The differential of a radio-controlled buggy has two of these bevel gears, one for each driven wheel. Distances run along the wheel axis from the differential's centre.

- It meshes with four planet gears at right angles, spaced by 90°: 10 teeth, module 0.8, 25° pressure angle. It turns at half their speed.
- It drives a 5 mm shaft with two flats 4 mm apart, whose end lies at 3.6 mm.
- A washer, 6 mm across and 0.5 mm thick, is clamped on that end by an M2.5 button-head screw (head 1.4 mm high). The planets' cross has a boss that reaches to 1.4 mm.
- The housing's wall starts at 5.7 mm, with a 7.6 mm bore. An O-ring sits round the shaft from 7.6 to 9.6 mm.
- Torque: 1 N m. It runs in thick fluid.
- 40,000 a year.

Twice the planets' teeth gives 20, and 20 divides by four, so all four planets mesh alike. One newton metre at a mean radius of 6.5 mm, shared by four meshes, is about 38 N a tooth. Teeth this small want hardened steel: 42CrMo4, metal injection moulded. The teeth open towards the face, so the mould can pull along the axis and no gear cutting is needed.

The washer is sunk into the face. There the screw's head ends at 1.7 mm, 0.3 mm clear of the cross. On top of the face it would end at 1.2 mm and strike the boss. The recess is 0.05 mm deeper than the washer, so the screw clamps the washer on the shaft and leaves the gear a little float.

Behind the teeth a 7.4 mm hub runs in the housing's bore. Its end, at 7.6 mm, closes the O-ring's groove. The bore has two flats to drive the shaft.

The model, in FreeCAD:

```python
"""Sun gear."""

from math import acos, atan2, cos, degrees, hypot, pi, radians, sin, tan
import FreeCAD as App
import Part
from FreeCAD import Vector

SIDES = (1, -1)
BEVEL_MODULE = 0.8
SUN = 20
PLANET = 10
SUN_FACE = 3.1
SUN_BACK = 5.6
SUN_HUB = 7.6
SUN_WASHER = 2.7, 6, 0.5  # ISO 7089, sunk in the sun gear's face and clamped on the shaft's end
FLATS = 4
ORIGIN = Vector(0, 0, 0)
Z_AXIS = Vector(0, 0, 1)


def polar(r, angle):
    return Vector(r * cos(radians(angle)), r * sin(radians(angle)), 0)


def polygon_face(points):
    return Part.Face(Part.makePolygon([*points, points[0]]))


def turned(points):
    """Revolves an outline of (radius, z) about Z."""
    return polygon_face([Vector(r, 0, z) for r, z in points]).revolve(ORIGIN, Z_AXIS, 360)


def flank(teeth, module, backlash, pressure=20, shift=0.0):
    """(radius, half the tooth's angle) of an involute, from root to tip."""
    pitch, alpha = teeth * module / 2, radians(pressure)
    base, involute = pitch * cos(alpha), lambda a: tan(a) - a
    radii = [pitch + module * (k + shift) for k in (-1.25, -0.35, 0.3, 1)]
    half = (pi / 2 + 2 * shift * tan(alpha) - backlash / module) / teeth + involute(alpha)
    return [(r, degrees(half - involute(acos(min(base / r, 1))))) for r in radii]


def bevel_gaps(body, count, mate, shift):
    """Cuts straight bevel teeth that run to the origin; a gap lies on +x."""
    angle = atan2(count, mate)
    virtual, cone = count / cos(angle), BEVEL_MODULE * hypot(count, mate) / 2
    pitch_point = Vector(virtual * BEVEL_MODULE / 2, 0, 0)
    side = [polar(r, 180 / virtual - a) - pitch_point for r, a in flank(virtual, BEVEL_MODULE, 0.1, 25, shift)]
    side[-1] = side[-1] + (side[-1] - side[-2]) * 0.3
    normal = Vector(sin(angle), 0, cos(angle))
    across = Vector(cos(angle), 0, -sin(angle))
    gap = [normal * cone + across * p.x + Vector(0, s * p.y, 0) for s in SIDES for p in side[::s]]
    inner, outer = [p * 0.4 for p in gap], [p * 1.4 for p in gap]
    walls = [(inner[k - 1], inner[k], outer[k], outer[k - 1]) for k in range(len(gap))]
    tool = Part.Solid(Part.Shell([polygon_face(corners) for corners in (inner, outer, *walls)]))
    for k in range(count):
        body = body.cut(tool.rotated(ORIGIN, Z_AXIS, 360 * k / count))
    return body.removeSplitter()


def keyed_hole(depth):
    """The hole for a 5 mm shaft with two flats."""
    width = FLATS + 0.1
    flats = Part.makeBox(6, width, depth, Vector(-3, -width / 2, 0))
    return Part.makeCylinder(2.54, depth).common(flats)


gear = turned([(0, SUN_FACE), (4.9, SUN_FACE), (5.5, 2.35), (7.6, 3.25), (7.65, SUN_BACK), (3.7, SUN_BACK), (3.7, SUN_HUB), (0, SUN_HUB)])
gear = gear.cut(keyed_hole(SUN_HUB))
gear = gear.cut(Part.makeCylinder((SUN_WASHER[1] + 0.3) / 2, SUN_WASHER[2] + 0.05, Vector(0, 0, SUN_FACE)))
result = bevel_gaps(gear, SUN, PLANET, -0.25)
Part.show(result)
```
